- Closes the service opening at the lower end of a robot's upper arm, over the bolts of the shoulder joint.
- Datum: the casting's flat seam plane, t along the opening, y across it.
- Six M4 threads in the casting, 9 mm deep, at (t, y) = (-174, ±42), (-62, ±88) and (12, ±42).
- A soft foam gasket lies on the seam: 1.5 mm free, to be held at 1.0 mm all round.
- The outside continues the casting's rounded skin, as given by its surface data; nothing may stand proud, screw heads included.
- No load from the arm. It sees knocks, coolant and hose water, and 10 kPa from outside in the immersion test.
- It comes off for service, so the screws must keep their hold through many refits.
- 300 a year.

The cover carries no arm load, but it has a curved skin, a flat sealing rim and six sunk screws. Moulding gives all of these in one shot. PC-ABS takes the knocks, and the wall is 3.5 mm.

The screws sit below the curved skin. Each has a recess with a Ø8.6 floor for the Ø7.6 head, 2 mm above the rim, inside a Ø12 boss that runs out into the side wall. Recesses have 0.75° of draft and bosses 1°, so both halves of the mould let go.

The skin is lowest over the pair at t = -174: 6.3 mm above the rim at the screw's axis, and about 4.6 mm at the head's outer edge. Cap screws, with heads 4 mm high on a 4 mm floor, would reach 8 mm. That pair would stand out by up to 3 mm, and the other four by up to about 1 mm at their outer edges. The screws are therefore button heads, ISO 7380 M4x10, only 2.2 mm high. On the 2 mm floor their tops are 4.2 mm above the rim, so all six lie below the skin with the casting's threads where they are. Past the floor and the 1 mm gasket, 7 mm of screw is left for the 9 mm threads.

Plastic creeps under a tightened screw, and the gasket would lose its squeeze. The holes are therefore Ø5.5, to take a pressed-in steel sleeve, 3 mm long, that stands on the casting. The sleeve carries the screw's pull and fixes the 1 mm gap.

The melt enters under a 2.1 mm rib inside one end, so the gate mark is out of sight and off the gasket's face.

CAD program (CadQuery, mm):

```python
"""Lower arm cover."""

import math
import cadquery as cq

CLEARANCE = {2.5: 2.9, 3: 3.4, 4: 4.5, 5: 5.5, 6: 6.6}
HEAD = {3: 5.7, 4: 7.6, 5: 9.5, 6: 10.5}  # ISO 7380, button heads
ARM_ROWS = ((-149, 105, -149, -105, 105, 2), (-158, 105, -189, -104, 106, 2), (-164, 108, -277, -109, 107, 2),
            (-166, 120, -309, -24, 107, 2.2), (-168, 160, -299, 105, 95, 2.5), (-173, 267, -292, 256, 75, 2.6),
            (-174, 415, -281, 416, 69, 2.6), (-173, 573, -279, 598, 68, 2.5), (-168, 686, -285, 759, 71, 2.4),
            (-156, 729, -304, 899, 75, 2.3), (-133, 736, -258, 972, 79, 2.2), (-97, 736, -125, 917, 77, 2.1),
            (-61, 735, -61, 885, 75, 2))
FAR = 400

# A cap cut from a link's skin by a slanted plane; its screws stand at (along the slant, +-across).
SLANT, OFFSET = 197, 250
SCREWS = ((-174, 42), (-62, 88), (12, 42))
THREAD, WALL = 4, 3.5
BOSS_D = 3 * THREAD
RIB = 0.6 * WALL
SEAT = THREAD / 2  # so low that the button heads stay under the skin
GASKET_GAP = 1
LIMITER_WALL = 0.5
LUG_REACH, GATE_REACH = 22, 7
BOSS_DRAFT, RECESS_DRAFT, RIB_DRAFT = 1, 0.75, 0.75


def polar(r, angle):
    return r * math.cos(math.radians(angle)), r * math.sin(math.radians(angle))


def steered(rows, u):
    """The row at u, 0 to 1, on the cubic B-spline whose control rows are given."""
    spans = len(rows) - 3
    knots = [0] * 3 + [k / spans for k in range(spans + 1)] + [1] * 3
    first = min(int(u * spans), spans - 1)
    near = [list(row) for row in rows[first:first + 4]]
    for level in (1, 2, 3):
        for k in range(3, level - 1, -1):
            share = (u - knots[first + k]) / (knots[first + k + 4 - level] - knots[first + k])
            near[k] = [a + (b - a) * share for a, b in zip(near[k - 1], near[k])]
    return near[3]


def link_section(rows, u, wall):
    """One section of a bent tube, drawn in by wall."""
    row, before, after = steered(rows, u), steered(rows, max(u - 0.01, 0)), steered(rows, min(u + 0.01, 1))
    edges = [cq.Vector(row[k], 0, row[k + 1]) for k in (0, 2)]
    inward = [cq.Vector(after[k + 1] - before[k + 1], 0, before[k] - after[k]).normalized() for k in (0, 2)]
    hand = math.copysign(wall, (edges[1] - edges[0]).dot(inward[0] + inward[1]))
    inner, outer = edges[0] + inward[0] * hand, edges[1] - inward[1] * hand
    middle, reach = (inner + outer) * 0.5, (outer - inner) * 0.5
    width, fullness = cq.Vector(0, row[4] - wall, 0), row[5]
    quarters = []
    for a, b in ((reach, width), (width, reach * -1), (reach * -1, width * -1), (width * -1, reach)):
        points = [middle + (a * c + b * s) * (1 / (abs(c) ** fullness + abs(s) ** fullness) ** (1 / fullness))
                  for c, s in (polar(1, 15 * k) for k in range(7))]
        quarters.append(cq.Edge.makeSpline(points, tangents=[b * (math.pi / 12), a * (-math.pi / 12)],
                                           parameters=list(range(7)), scale=False))
    return cq.Wire.assembleEdges(quarters)


# Puts a cover on its rim at z = 0.
slant = math.radians(SLANT)
normal = cq.Vector(math.cos(slant), 0, math.sin(slant))
along = cq.Vector(-math.sin(slant), 0, math.cos(slant))
laid_flat = cq.Location(cq.Plane(normal * (OFFSET + GASKET_GAP), along, normal)).inverse


def skin(rows, wall=0):
    """A link's outer body, or with wall the room in it."""
    count = 4 * (len(rows) - 3)
    body = cq.Solid.makeLoft([link_section(rows, k / count, wall) for k in range(count + 1)])
    return cq.Workplane(obj=body.moved(laid_flat))


middle = (SCREWS[0][0] + SCREWS[-1][0]) / 2
spots = [(t, side * y) for t, y in SCREWS for side in (1, -1)]


def beyond(z):
    """All that lies on a cover's side of its seam."""
    return cq.Workplane(origin=(middle, 0, z - GASKET_GAP)).circle(FAR / 2).extrude(FAR / 2 - z)


# A cover's outside, with the recesses of its screws.
hole, floor, top = CLEARANCE[THREAD] + 2 * LIMITER_WALL, HEAD[THREAD] + 1, FAR / 3
mouth = floor + 2 * (top - SEAT) * math.tan(math.radians(RECESS_DRAFT))
recess = (
    cq.Workplane("XZ")
    .polyline([(0, -1), (hole / 2, -1), (hole / 2, SEAT), (floor / 2, SEAT), (mouth / 2, top), (0, top)])
    .close()
    .revolve(360, (0, 0, 0), (0, 1, 0))
)
dome = skin(ARM_ROWS).intersect(beyond(GASKET_GAP))
for x, y in spots:
    dome = dome.cut(recess.translate((x, y, 0)))

# A boss round each cover screw, run out into the wall.
room = skin(ARM_ROWS, WALL).intersect(beyond(-1))
for x, y in spots:
    angle = math.degrees(math.atan2(2 * y, x - middle))
    dx, dy = polar(LUG_REACH / 2, angle)
    lug = (
        cq.Workplane(origin=(x + dx, y + dy, -2 - GASKET_GAP))
        .slot2D(LUG_REACH + BOSS_D, BOSS_D, angle)
        .extrude(FAR / 3 + 2, taper=-BOSS_DRAFT)
    )
    room = room.cut(lug)

# Where the inside of the rim lies at a cover's gated end.
rim = dome.cut(room).faces("<Z").val()
opening = max(rim.innerWires(), key=lambda wire: wire.Length())
gate_wall = opening.BoundingBox().xmax

# The room in a cover, less the rib under which the melt comes in, out of sight and clear of the gasket.
gate_rib = (
    cq.Workplane(origin=(gate_wall, 0, 0))
    .slot2D(2 * GATE_REACH, RIB)
    .extrude(FAR / 3, taper=-RIB_DRAFT)
)
core = room.cut(gate_rib)

result = dome.cut(core)
```
